Each side of the robot needs this upright member; one pattern serves both hands, four a year. Datum: the rung arm's pivot, x forward, z up, mm. Bearings 28.575 across: (0, 0); arm drive shaft (0, -260); lift shaft (-112.5, 100). Gear motor shaft (61.4, -317.3), its two M5 screws 25.4 above and below. M5 posts to the outer member, 53 outboard: (-15, -451), (105, -451), (59, -196), (47, -141). Frame tower, M5: (-112.5, 60), (-112.5, 140). Stiffener, M5: (-146, 66), (-91, -18). Encoder, M3: (±22.5, 0). A 4 thick web lies along a line rising at 101° from (81, -212), with 16 long tabs centred 30 and 200 up it. A chain tensioner's M5 screw travels 22 from (-16.9, -231.6), 24° above forward. The arm's chain pulls up to 4.4 kN between the first two bearings.

Three shafts, a motor and a chain all need true positions in one plane, so this is a single flat plate. Seen from the side, both hands look alike, so the same plate serves both, and each hand leaves a few holes unused.

It is 5 mm 6061 sheet, laser-cut. The three bearing seats are then bored to 28.56 mm for a press fit, and the small holes drilled. Even if one seat took the chain's whole 4.4 kN, it would be pressed with 4,400/(28.56 x 5) = 31 MPa.

The body tapers upward, following the posts and web. A rear ear reaches out to the lift shaft and the tower screws. Five windows take out metal between these points, which matters on a robot that is weighed.

The web's slots are 16.3 x 4.3 mm, so its tabs drop in with 0.3 mm to spare and keep the two plates from shearing past each other. The tensioner has a 5.2 mm slot with 22 mm of travel. The motor's shaft passes a 20 mm hole.

The part in build123d (millimetres):

```python
"""Bracket inner.

The solid's origin is the arm's pivot: x points forward, y up (the brief's z), and the thickness runs along z.
The places below are written from the robot's own origin, 285 forward of the pivot and 686 below it.
"""

import math
from functools import cache
from build123d import *

def polar(centre, radius, angle):
    """The place at a radius and an angle from a centre."""
    return (centre[0] + radius * math.cos(math.radians(angle)), centre[1] + radius * math.sin(math.radians(angle)))


def heading(a, b):
    return math.degrees(math.atan2(b[1] - a[1], b[0] - a[0]))


def around(centre, radius, angles):
    return [polar(centre, radius, angle) for angle in angles]


HOLE = 5.2
M3_HOLE = 3.4
SHAFT_HOLE = 20
SEAT = 28.56
MOTOR_PCD = 50.8
CHAINS = {"04C": (6.35, 3.3, 2.8, 8, 6, 13), "06B": (9.525, 6.35, 5.2, 13.5, 8.2, 16)}  # pitch, roller, tooth, width, plate, hub
PLATE = 4
THICK = 5
FRAME_X = 410
TUBE = 25
PITCH = 20
RAIL_Z = 176
END_X = FRAME_X - TUBE / 2
LIFT_SHAFT = (-END_X, 786)
SHOES_Z = (736, 836)
HEAD_BOLTS = [(-END_X, z + step * PITCH / 2) for z in SHOES_Z for step in (-1, 1)]
CLAW_PIVOT = (-285, 686)
CLAW_SHAFT = (-285, 426)
CLAW_MODULE = 2
CLAW_PINION = 30
CLAW_GEAR = 54
SMALL_SPROCKET = 12
LIFT_SPROCKET = 18
CLIMB_MOTOR = polar(CLAW_SHAFT, CLAW_MODULE * (CLAW_PINION + CLAW_GEAR) / 2, -43)  # the lift chain closes with 110 pitches
TENSIONER_D = 25
TENSIONER_ALONG = 110
TENSIONER_TRAVEL = 20
BRACKET_REAR = -320
BRACKET_FRONT = [(-140, RAIL_Z), (-140, 215), (-196, 470), (-243, 715)]
BRACKET_POSTS = [(-300, 235), (-180, 235), (-226, 490), (-238, 545)]
WEB_FOOT = (-204, 474)
WEB_ANGLE = 101
WEB_TABS = (30, 200)
TAB_L = 16
BRACE_BOLTS = [(-431, 752), (-376, 668)]
LUG = 7
UNITS = {  # length, width, height
    "Distribution panel": (180, 121, 40), "Controller": (146, 143, 35), "Pneumatics module": (72, 57, 20), "Main breaker": (62, 48, 35), "Battery plug": (81, 37, 16),
    "Compressor": (150, 54, 115), "Valve block": (70, 40, 46), "Motor driver": (60, 35, 25), "Radio": (95, 70, 25),
    "Signal lamp": (36, 36, 50), "Camera": (36, 28, 40), "Ball sensor": (24, 16, 9), "Home switch": (20, 14, 11),
    "Network switch": (90, 50, 24), "Voltage regulator": (60, 35, 20), "Claw encoder": (36, 36, 14)}


def about(datum):
    """A sketch plane on which the side view's places hold, for a piece whose origin is the datum."""
    return Plane(origin=(-datum[0], -datum[1], 0))


def outline(corners, radius=3, mode=Mode.ADD):
    """A polygon with rounded corners; a corner may carry its own radius as a third number."""
    points, ends, edges = [Vector(*corner[:2]) for corner in corners], [], []
    for k, point in enumerate(points):
        r = corners[k][2] if len(corners[k]) > 2 else radius
        back, on = (points[k - 1] - point).normalized(), (points[(k + 1) % len(points)] - point).normalized()
        half = math.radians(back.get_angle(on)) / 2
        start, end = (point + way * (r / math.tan(half)) for way in (back, on))
        ends.append((start, end))
        if r:
            edges.append(Edge.make_three_point_arc(start, point + (back + on).normalized() * (r / math.sin(half) - r), end))
    edges += [Edge.make_line(ends[k - 1][1], ends[k][0]) for k in range(len(ends))]
    add(Face(Wire(edges)), mode=mode)


def window(corners, radius=4):
    outline(corners, radius, Mode.SUBTRACT)


def discs(centres, diameter, mode=Mode.ADD):
    with Locations(*centres):
        Circle(diameter / 2, mode=mode)


def holes(centres, diameter=HOLE):
    discs(centres, diameter, Mode.SUBTRACT)


def bars(centres, width, mode=Mode.ADD):
    """Round-ended bars from each centre to the next."""
    for a, b in zip(centres, centres[1:]):
        with Locations(((a[0] + b[0]) / 2, (a[1] + b[1]) / 2)):
            SlotCenterToCenter(math.dist(a, b), width, rotation=heading(a, b), mode=mode)


def motor_screws(centre, turn, circle=MOTOR_PCD):
    return around(centre, circle / 2, (turn, turn + 180))


def lugs(unit, x=0, y=0, turn=0):
    """Where an electric unit's two screws stand."""
    return around((x, y), UNITS[unit][0] / 2 + LUG / 2 + 1, (turn, turn + 180))


def bracket_features():
    """What the two plates of a side bracket share."""
    window([(-292, 636), (-262, 636), (-248, 565), (-250, 505), (-292, 570)], 4)
    window([(-300, 478), (-272, 478), (-300, 530)], 4)
    window([(-282, 255), (-200, 255), (-172, 275), (-183, 325), (-258, 325), (-258, 378), (-302, 398), (-302, 275)], 8)  # behind the side panel
    window([(-256, 410), (-202, 410), (-211, 450), (-256, 450)], 8)
    holes([CLAW_SHAFT], SEAT)
    holes(BRACKET_POSTS)
    with Locations(*[polar(WEB_FOOT, along, WEB_ANGLE) for along in WEB_TABS]):
        Rectangle(TAB_L + 0.3, PLATE + 0.3, rotation=WEB_ANGLE, mode=Mode.SUBTRACT)


def sprocket_radius(size, teeth):
    return CHAINS[size][0] / 2 / math.sin(math.pi / teeth)


def tensioner(push=0):
    """Where the tensioner stands when it has pushed the lift chain's rear run in so far."""
    small, large = (sprocket_radius("06B", teeth) for teeth in (SMALL_SPROCKET, LIFT_SPROCKET))
    way = heading(CLIMB_MOTOR, LIFT_SHAFT) + math.degrees(math.asin((large - small) / math.dist(CLIMB_MOTOR, LIFT_SHAFT)))
    return polar(polar(CLIMB_MOTOR, TENSIONER_ALONG, way), small + (CHAINS["06B"][4] + TENSIONER_D) / 2 + 0.1 - push, way + 90)


@cache
def make_bracket_inner():
    with BuildPart() as plate:
        with BuildSketch(about(CLAW_PIVOT)):
            outline([(BRACKET_REAR, 215), *BRACKET_FRONT[1:3], (-240, 727, 12), (-292, 735, 30), (-376, 808, 20), (-386, 836), (-409, 836), (-412, 812, 8), (-441, 816, 8),
                     (-441, 742, 8), (-410, 736, 8), (-386, 736), (-365, 690), (-388, 668, 8), (-376, 654, 8), (BRACKET_REAR, 640, 10)], 5)
            bracket_features()
            window([(-376, 764), (-322, 718), (-330, 668), (-350, 690)], 4)
            holes([CLAW_PIVOT, LIFT_SHAFT], SEAT)
            holes([CLIMB_MOTOR], SHAFT_HOLE)
            holes([*motor_screws(CLIMB_MOTOR, 90), *HEAD_BOLTS[1:3], *BRACE_BOLTS, (-431, 806)])
            bars([tensioner(-2), tensioner(TENSIONER_TRAVEL)], HOLE, Mode.SUBTRACT)
            holes(lugs("Claw encoder", *CLAW_PIVOT), M3_HOLE)
        extrude(amount=THICK)
    return plate.part


result = make_bracket_inner()
```
